A small steel lid closes the battery opening in the side of a robot's base. Dust and splashes must stay out, and the lid comes off every few years. Design the seal under it.

Measured from the opening's centre: the opening is 60 × 44 mm with 9 mm corners, the lid 88 × 68 mm with 6 mm corners, and the milled seat 92 × 72 mm. Four M4 screws stand at 74 × 54 mm. Round each is a steel spacer, 8 mm across and 1 mm thick, on which the lid comes to rest. Yearly need: 300.

The spacers fix the gap at 1 mm, so the seal only has to be thicker than that and soft. Closed-cell foam of 1.5 mm is squeezed by a third. It keeps water out and needs little force from four small screws.

The outline is the lid's own, 88 × 68 mm, and the window matches the opening. The sealing band is then 14 mm wide at the ends and 12 mm along the sides.

The screw holes are 8 mm, the size of the spacers, so the foam holds the spacers in place while the lid goes on. Outside each hole 3 mm of foam remains. The gasket is laser-cut from sheet, which needs no die.

The model, in build123d:

```python
"""Hatch gasket."""

import math
from typing import NamedTuple
from build123d import *

PITCH = {3: 0.5, 4: 0.7, 5: 0.8, 6: 1, 8: 1.25, 10: 1.5, 12: 1.75, 14: 2}
FACING = {"+Z": ((1, 0, 0), (0, 0, 1)), "-Z": ((1, 0, 0), (0, 0, -1)), "-Y": ((1, 0, 0), (0, -1, 0)),
          "+Y": ((1, 0, 0), (0, 1, 0)), "+X": ((0, 1, 0), (1, 0, 0)), "-X": ((0, -1, 0), (-1, 0, 0))}


def facing(way, x=0, y=0, z=0):
    return Plane((x, y, z), *FACING[way])


def polar(radius, angle, centre=(0, 0)):
    return centre[0] + radius * math.cos(math.radians(angle)), centre[1] + radius * math.sin(math.radians(angle))


def four(width, height, x=0, y=0):
    return [(x + i * width / 2, y + j * height / 2) for i, j in ((-1, -1), (1, -1), (1, 1), (-1, 1))]


def oblong(width, height, radius, x=0, y=0):
    return [(*p, radius) for p in four(width - 2 * radius, height - 2 * radius, x, y)]


def arcs_of(corners, inset=0):
    """Start, middle and end of each corner's arc. Corners are (x, y, radius) of their centres, anticlockwise; a hollow one has a negative radius."""
    normals = [math.degrees(math.atan2(b[1] - a[1], b[0] - a[0]) - math.acos((a[2] - b[2]) / math.dist(a[:2], b[:2])))
               for a, b in zip(corners, [*corners[1:], corners[0]])]
    arcs = []
    for k, (x, y, radius) in enumerate(corners):
        start = normals[k - 1]
        sweep = (normals[k] - start) % 360 - (360 if radius < 0 else 0)
        arcs.append([polar(radius - inset, start + share * sweep, (x, y)) for share in (0, 0.5, 1)])
    return arcs


def outline(corners, inset=0, plane=Plane.XY):
    """A sketch of arcs joined by their tangents."""
    with BuildSketch(plane) as sketch:
        if len(corners) == 1:
            with Locations(corners[0][:2]):
                Circle(corners[0][2] - inset)
        else:
            arcs = arcs_of(corners, inset)
            with BuildLine():
                for k, arc in enumerate(arcs):
                    Line(arcs[k - 1][2], arc[0])
                    ThreePointArc(*arc)
            make_face()
    return sketch.sketch


def revolved(profile, plane=Plane.XY):
    """Points (radius, height) or (radius, height, fillet) turned about a plane's normal."""
    with BuildPart() as solid:
        with BuildSketch(Plane.XZ) as half:
            with BuildLine():
                Polyline([p[:2] for p in profile], close=True)
            make_face()
            for point in profile:
                if len(point) == 3:
                    fillet(half.vertices().sort_by_distance((*point[:2], 0))[0], point[2])
        revolve(axis=Axis.Z)
    return plane.location * solid.part


class Holes(NamedTuple):
    """Drilled holes below the plane; tapped if thread gives a depth. seat: diameter and height of a spot face or counterbore above the plane."""
    name: str
    plane: Plane
    points: list
    d: float
    depth: float
    thread: float = 0
    seat: tuple = ()
    fine: float = 0
    point: float = 140
    reamed: bool = False

    @property
    def pitch(self):
        return self.fine or PITCH[self.d]

    @property
    def drill(self):
        return round(self.d - self.pitch + 0.01, 1) if self.thread else self.d

    def places(self, lift=0):
        return [self.plane.location * Pos(*p, lift) for p in self.points]

    def cut(self):
        r = self.drill / 2
        profile = [(0, -self.depth - r / math.tan(math.radians(self.point / 2))), (r, -self.depth)]
        profile += [(r, -self.thread), (self.d / 2, -self.thread), (self.d / 2, 0)] if self.thread else [(r, 0)]
        profile += [(self.seat[0] / 2, 0), (self.seat[0] / 2, self.seat[1]), (0, self.seat[1])] if self.seat else [(0, 0)]
        hole = revolved(profile)
        with Locations(self.places()):
            add(hole, mode=Mode.SUBTRACT)


def machine(cuts):
    """Takes the listed faces, bores and holes out of the part that is being built."""
    for feature in cuts:
        feature.cut()


GASKET, GASKET_FREE = 1, 1.5  # foam; steel spacers round the screws set the squeeze
HATCH_FACE = facing("-Y", -186, -99, 93)
HATCH = oblong(88, 68, 6)
HATCH_WINDOW = oblong(60, 44, 9)
HATCH_TAPS = Holes("battery hatch", HATCH_FACE, four(74, 54), 4, 16, 13)
COVER_SPACER = (4.1, 8, GASKET)


def blank(corners, *hole_sets, windows=()):
    """A flat outline with windows and sets of (diameter, points)."""
    with BuildSketch() as flat:
        add(outline(corners))
        for window in windows:
            add(outline(window), mode=Mode.SUBTRACT)
        for d, points in hole_sets:
            with Locations(points):
                Circle(d / 2, mode=Mode.SUBTRACT)
    return flat.sketch


flat = blank(HATCH, (COVER_SPACER[1], HATCH_TAPS.points), windows=[HATCH_WINDOW])
thickness = GASKET_FREE
cuts = ()

with BuildPart() as piece:
    extrude(flat, thickness, dir=(0, 0, 1))
    machine(cuts)

result = piece.part
```
